Close the thumb side of a finger's first segment. Take the knuckle as origin, X to the tip, Y to the back, Z from the finger's mid-plane. Your part faces a similar half on the other side. The finger plate's outer face is 4 mm from the mid-plane. Plates and a 5 mm thick spine between them have 2.4 mm through holes at (20, 17) and (35.5, 19.8). The knuckle turns from 8 degrees back to 90 forward round a fixed drive box, whose cheek lies 6.8 mm out and whose nose is at X 12.5. The next segment, 4.8 mm thick with a hub of 10 mm radius, turns on (49, 17.5); its own cover begins 10.2 mm from that axis. Fingers sit 22 mm apart and mustn't rub, nor may the index rub on a fixed plate that stands 10.5 mm from its mid-plane on the thumb side. It carries no finger load, only knocks and handling. 240 a year.

Knocks but no load, a hollow shape and 240 a year suit sintered PA12, dyed black.

The outer face lies 9.6 mm from the mid-plane. With its other half that makes a finger 19.2 mm wide and leaves 2.8 mm to the next one, and 0.9 mm between the index and the fixed plate. The outer edges are rounded by 2.5 mm.

Inside, the cover bears on the finger plate 4 mm out. Round the knuckle it is hollowed to 8.6 mm, which clears the drive box by 1.8 mm and leaves a 1 mm wall, 0.6 mm at its rounded edge; the rim is cut away there, so the box can pass as the finger bends. A round end of 9.6 mm radius follows the middle joint, 0.6 mm clear of the next segment's cover.

Two 2.2 x 16 tapping screws go through plates and spine into the opposite half. This half has 2.4 mm clearance holes, and 4.5 mm recesses that sink the heads 2.1 mm. Under each head, 3.5 mm of nylon is clamped against the plate.

CAD program (OpenSCAD, mm):

```openscad
// Radial finger cover. Z runs toward the little finger, so the part lies at negative Z.

$fn = 96;

eps = 0.01;
SEAM = 0.3;  // room round a sintered piece

FINGER_RANGE = 90;
FINGER_GIVE = 8;  // an open finger can be knocked back so far before it meets its stop
WORM_END = 12.5;
BOX_FRONT = WORM_END;
BOX_ROOF = 7.9;
WHEEL_HALF = 2.5;
RUNNING = 0.05;
MIDDLE = [49, 17.5];  // middle joint
LINK_Z = 5.6;
LINK_T = 1.5;
FORK_HIGH = LINK_Z + LINK_T + RUNNING;
FINGER_PLATE_T = 1.5;
HUB_R = 7.6;
EYE_R = 3.8;
// the lugs that stop a digit on the roof of its box
LUG_R = 3;
LUG_REACH = [9, 5];
LUG_GAP = 0.02;
FINGER_HALF = 9.6;
FINGER_EDGE = 2.5;
FINGER_ROOM = 8.6;
CHEEK_R = 11;
FINGER_SCREWS = [[20, 17], [35.5, 19.8]];
FINGER_SCREW_SEAT = 7.5;
SEGMENT_HALF = 2.4;
SEGMENT_HUB = 10;

PLATE_OUT = WHEEL_HALF + FINGER_PLATE_T;
TAPPING_HOLE = 2.4;
TAPPING_HEAD = 4.5;

function polar(radius, angle) = radius * [cos(angle), sin(angle)];

function wrap(angle) = angle - 360 * floor(angle / 360);

// An outline bounded by a taut line, anticlockwise round discs [x, y, radius]; it passes inside those of negative radius.
function belt(discs) =
    let (
        n = len(discs),
        spans = [
            for (k = [0 : n - 1])
                let (d = discs[(k + 1) % n] - discs[k])
                atan2(d[1], d[0]) - asin(d[2] / norm([d[0], d[1]])) - 90
        ]
    )
    [
        for (k = [0 : n - 1])
            let (
                c = discs[k],
                came = spans[(k + n - 1) % n],
                goes = spans[k],
                swept = c[2] > 0 ? wrap(goes - came) : -wrap(came - goes),
                steps = max(1, ceil(abs(swept) * $fn / 360))
            )
            for (i = [0 : steps])
                [c[0], c[1]] + polar(c[2], came + swept * i / steps)
    ];

// Extrudes a sketch from low to high.
module slab(low, high) {
    translate([0, 0, low])
        linear_extrude(high - low)
            children();
}

module block(x0, x1, y0, y1, z0, z1) {
    translate([x0, y0, z0])
        cube([x1 - x0, y1 - y0, z1 - z0]);
}

// Holes straight down from z = top.
module through(points, top, d, depth) {
    for (p = points)
        translate([p[0], p[1], top - depth])
            cylinder(d = d, h = depth + eps);
}

// Where a point of the drive box lies in a finger that is bent back to its stop.
function knocked(x, y, give = FINGER_GIVE) =
    [x * cos(give) + y * sin(give), y * cos(give) - x * sin(give)];

// Anticlockwise round a plate's hub: the lugs that meet the box's roof when the digit has gone so far back, and so far forward.
function hub_lugs(give, travel) =
    let (height = BOX_ROOF - LUG_GAP - LUG_R)
    [
        [each knocked(LUG_REACH[0], height, give), LUG_R],
        [0, 0, HUB_R],
        [each knocked(-LUG_REACH[1], height, -travel), LUG_R]
    ];

// The outline of the finger plate; it ducks under the drive box's nose.
function finger_plate_plan(grow = 0) =
    let (discs = [
        each hub_lugs(FINGER_GIVE, FINGER_RANGE),
        [0, 0, HUB_R],
        [12.5, 4, 7],
        [44.2, 11.7, -3],
        [each MIDDLE, EYE_R],
        [36, 19.8, 3.2],
        [19, 16.8, 3.2],
        [each knocked(12.3, 9.6), -2]
    ])
    belt([for (d = discs) d + [0, 0, grow]]);

function finger_cover_plan(inset = 0) =
    let (discs = [
        [0, 0, CHEEK_R],
        [29, -20, -20],
        [each MIDDLE, SEGMENT_HUB - 0.4],
        [14, 13.5, 7.7]
    ])
    belt([for (d = discs) d - [0, 0, inset]]);

// The cover's solid form, with its outer edge rounded.
module finger_cover_body() {
    steps = 24;
    // [inset, z] of each ring of points, from the seam up
    levels = [
        [0, SEAM],
        for (i = [0 : steps])
            let (a = 90 * i / steps)
            [FINGER_EDGE * (1 - cos(a)), FINGER_HALF - FINGER_EDGE * (1 - sin(a))]
    ];
    rings = [for (l = levels) [for (p = finger_cover_plan(l[0])) [p[0], p[1], l[1]]]];
    n = len(rings[0]);
    last = len(rings) - 1;
    polyhedron(
        points = [for (ring = rings) each ring],
        faces = [
            [for (i = [0 : n - 1]) i],
            [for (i = [n - 1 : -1 : 0]) last * n + i],
            for (j = [0 : last - 1], i = [0 : n - 1])
                let (k = (i + 1) % n)
                [j * n + i, (j + 1) * n + i, (j + 1) * n + k, j * n + k]
        ],
        convexity = 4
    );
}

// room for the drive box and, in the other half only, for a link to the next segment; the wall's edge is cut back there
nose = BOX_FRONT + 0.9;
room = [
    [-13, -13], [nose, -13], [nose, 1.2], [37, 6.6], [39, 2], [60, 5.5],
    [60, 15.6], [46, 15.6], [38, 14],
    knocked(BOX_FRONT + SEAM, 12.5), knocked(BOX_FRONT + SEAM, 25), [-13, 23]
];

// Half of the first segment's cover, drawn on the little finger's side; it is mirrored to the thumb side at the end.
module finger_cover() {
    difference() {
        union() {
            difference() {
                finger_cover_body();
                block(-12, 60, 7.5, 30, 0, WHEEL_HALF + SEAM);  // spine
                slab(0, PLATE_OUT) polygon(finger_plate_plan(SEAM));
                block(0, FINGER_SCREWS[0][0], 7.5, 19.5, 0, PLATE_OUT);
                slab(0, SEGMENT_HALF + 0.3) translate(MIDDLE) circle(SEGMENT_HUB + 0.5);
                block(MIDDLE[0] - 12.5, 60, 0, 8.5, 0, SEGMENT_HALF + 0.3);
                slab(0, FINGER_ROOM) polygon(room);
            }
            // a thicker wall at the middle joint; in the other half it keeps the link on its pin
            slab(FORK_HIGH + SEAM, FINGER_ROOM + eps) translate(MIDDLE) circle(SEGMENT_HUB - 1.8);
        }
        slab(0, FINGER_HALF + eps)
            difference() {
                polygon(room);
                polygon(finger_cover_plan(1.2));
            }
    }
}

mirror([0, 0, 1])
    difference() {
        finger_cover();
        through(FINGER_SCREWS, FINGER_HALF, TAPPING_HOLE, FINGER_HALF);
        through(FINGER_SCREWS, FINGER_HALF, TAPPING_HEAD, FINGER_HALF - FINGER_SCREW_SEAT);
    }
```
